The ring electrode of a vacuum gauge hangs from a fixed live pin, and users take it off by hand for cleaning. Design the stem between them. Heights are from the stem's seat on the ring.

- Ring: a flat 5.3 mm wide with a 2.0 mm hole; ring wall and a foil under the stem are 0.8 mm thick together.
- Top stop: a ceramic disc at 14.5 mm.
- Pin: its end is at 1.5 mm. Up to 5.7 mm it is a tongue 1.47 mm thick, then 2.06 mm round. It has a bead of 2.4 mm from 12.7 to 13.1, and a 2.25 mm neck from 13.3 to 14.5.
- It must click on, carry current, hold the ring's direction, and come off below 50 N, many times.
- High vacuum: no trapped gas.
- 2,000 a year.

A screw would trap gas, so the stem itself is the spring. It is 3.5 mm across with a 2.1 mm bore, and a 1.5 mm slit, 13.5 mm long, splits it into two jaws. A 60 degree funnel guides the pin in, and a 0.6 mm land below it grips the pin's neck. Under the land the bore opens to 2.4 mm, so the bead has room.

The bore stops 9.5 mm down. Below that the slit alone continues, and the pin's tongue fits it with 0.03 mm play, which sets the ring's direction. The slit also vents the bore.

I estimate 190 MPa in the jaws when seated and 375 MPa over the bead, to be tested. Annealed 304L would stay bent, so the stem is turned from cold-drawn bar with a yield of 500 MPa.

The 5 mm foot fits the ring's flat, and a tenon 0.8 mm long ends flush inside the ring for welding.

The part in build123d (millimetres):

```python
"""Anode stem. Its tenon is welded in the ring. Its two jaws grip behind the pin's bead; below the bore, the slit takes the tongue."""

from math import radians, tan
from build123d import *

EDGE = 0.3
SLIP = 0.06
DRILL_POINT = 140
PIN_D = 2.4
STEM_D, STEM_H, FOOT_D, FOOT_H, TENON_HOLE, TENON_L = 3.5, 14.5, 5, 0.7, 2, 0.8
STEM_BORE, STEM_DEPTH, FUNNEL_D, FUNNEL_ANGLE = 2.1, 9.5, 2.8, 60
JAW_L, JAW_LAND, JAW_RELIEF, SLIT_W = 13.5, 1.2, 1.5, 1.5


def cone(wide_d, narrow_d, angle):
    """Length of the cone between two diameters; the angle is taken from the axis."""
    return (wide_d - narrow_d) / 2 / tan(radians(angle))


STEM_OUTLINE = [(FOOT_D / 2, 0), (FOOT_D / 2, FOOT_H), (STEM_D / 2, FOOT_H, EDGE), (STEM_D / 2, STEM_H)]
ON_FLOOR = (Align.CENTER, Align.CENTER, Align.MIN)


def half_section(*corners):
    """A face on one side of the z axis; a third number rounds that corner."""
    with BuildSketch(Plane.XZ) as section:
        Polygon(*[corner[:2] for corner in corners], align=None)
        for r, z, radius in (corner for corner in corners if len(corner) == 3):
            fillet(section.vertices().sort_by_distance((r, z, 0))[0], radius)
    return section.sketch


tenon, bore, floor = (TENON_HOLE - SLIP) / 2, STEM_BORE / 2, STEM_H - STEM_DEPTH
with BuildPart() as stem:
    revolve(half_section(
        (0, -TENON_L), (tenon, -TENON_L), (tenon, 0), *STEM_OUTLINE, (FUNNEL_D / 2, STEM_H),
        (bore, STEM_H - cone(FUNNEL_D, STEM_BORE, FUNNEL_ANGLE / 2)), (bore, floor),
        (0, floor - cone(STEM_BORE, 0, DRILL_POINT / 2))), Axis.Z)
    with Locations((0, 0, STEM_H - JAW_LAND - JAW_RELIEF)):
        Cylinder(PIN_D / 2, JAW_RELIEF, align=ON_FLOOR, mode=Mode.SUBTRACT)
    with Locations((0, 0, STEM_H - JAW_L)):
        Box(FOOT_D, SLIT_W, JAW_L, align=ON_FLOOR, mode=Mode.SUBTRACT)

result = stem.part
```
